This nut clamps a steel hub into an aluminium centrifuge rotor and is also what the rotor's lid seals on and screws to. Zero is the rotor's top face, on which the nut bears; the bore there is chamfered to 26 mm.

The hub's M22 × 1.5 thread runs from 2.5 to 11 mm. Clamp is 15 kN, set with 60 N m and never undone by the user. The lid comes down from above. Its O-ring, 24.6 mm inside as it lies in the lid, sits at 21 mm and needs a 25.4 mm sealing face; the lid's 25.6 mm socket starts at 18 mm. The lid's knob has a 5/8-18 UNF thread whose tip ends at 15.5 mm, and pulls with up to 1.9 kN at 14,000 rpm. A circlip on the knob comes down to 27.5 mm. A stem with a 12 mm cross pin passes through.

Bottles are drawn past, so stay within 34 mm across. Spills and 121 °C steam reach it. Yearly need: 600.

Two threads, a seal face and a 15 kN clamp in one small piece call for strong stainless steel: 17-4PH, turned from bar in two chuckings and passivated.

The foot is 31.5 mm across. Between its edge chamfer and the rotor's 26 mm chamfer it bears on 219 mm², so 15,000 / 219 = 68 MPa on the aluminium. The post is plain and round, for a collet wrench: flats would buy nothing, as users never turn it.

The M22 thread is 13 mm deep, with the tapping bore running on to 15.5 mm. From there to the top, at 26 mm, the 5/8-18 thread is tapped through, and the stem's cross pin clears it. Outside, a cone narrows the post to a 25.4 mm neck for the O-ring. Above the neck a short taper leads to a 24 mm collar, smaller than the ring's 24.6 mm, so the ring starts without catching.

The part in CadQuery (millimetres):

```python
"""Hub nut, drawn at its height in the rotor: the brief's zero, the face on which the nut bears, is at z = 121."""

import cadquery as cq

EDGE = 0.5  # broken edges
BOSS_TOP = 121
HUB_THREAD = 22
HUB_PITCH = 1.5
HUB_TOP, HUB_POST_D = 147, 31.5
HUB_NECK_D, HUB_CONE_FROM, HUB_CONE_TO = 25.4, 133.5, 137
COLLAR_D, COLLAR_H, UNDERCUT_D, UNDERCUT_W = 24, 2, 23, 0.8
NUT_THREAD_L, NUT_BORE_L = 13, 15.5
LID_THREAD = 15.875
LEAD_IN = 0.3
UNDERCUT_Z = HUB_TOP - COLLAR_H - UNDERCUT_W
NUT_BORE = HUB_THREAD - HUB_PITCH


def outline(corners):
    """Half section of a turned piece. A corner is (diameter, z)."""
    return cq.Workplane("XZ").polyline([(d / 2, z) for d, z in corners]).close()


NUT_NECK = [(COLLAR_D - 2 * EDGE, HUB_TOP), (COLLAR_D, HUB_TOP - EDGE),
            (COLLAR_D, UNDERCUT_Z + UNDERCUT_W), (UNDERCUT_D, UNDERCUT_Z + UNDERCUT_W),
            (UNDERCUT_D, UNDERCUT_Z), (COLLAR_D, UNDERCUT_Z), (HUB_NECK_D, UNDERCUT_Z - 1),
            (HUB_NECK_D, HUB_CONE_TO), (HUB_POST_D, HUB_CONE_FROM)]
NUT_FOOT = [(HUB_POST_D, BOSS_TOP + LEAD_IN), (HUB_POST_D - 2 * LEAD_IN, BOSS_TOP)]

nut = (
    outline(NUT_NECK + NUT_FOOT + [(0, BOSS_TOP), (0, HUB_TOP)])
    .revolve(360, (0, 0, 0), (0, 1, 0))
    .faces("<Z").workplane()
    .hole(NUT_BORE, NUT_BORE_L)
    .faces("<Z").workplane()
    .cskHole(HUB_THREAD, HUB_THREAD + 2 * EDGE, 90, NUT_THREAD_L)
    .faces(">Z").workplane()
    .cskHole(LID_THREAD, LID_THREAD + 2 * EDGE, 90)
)

result = nut
```
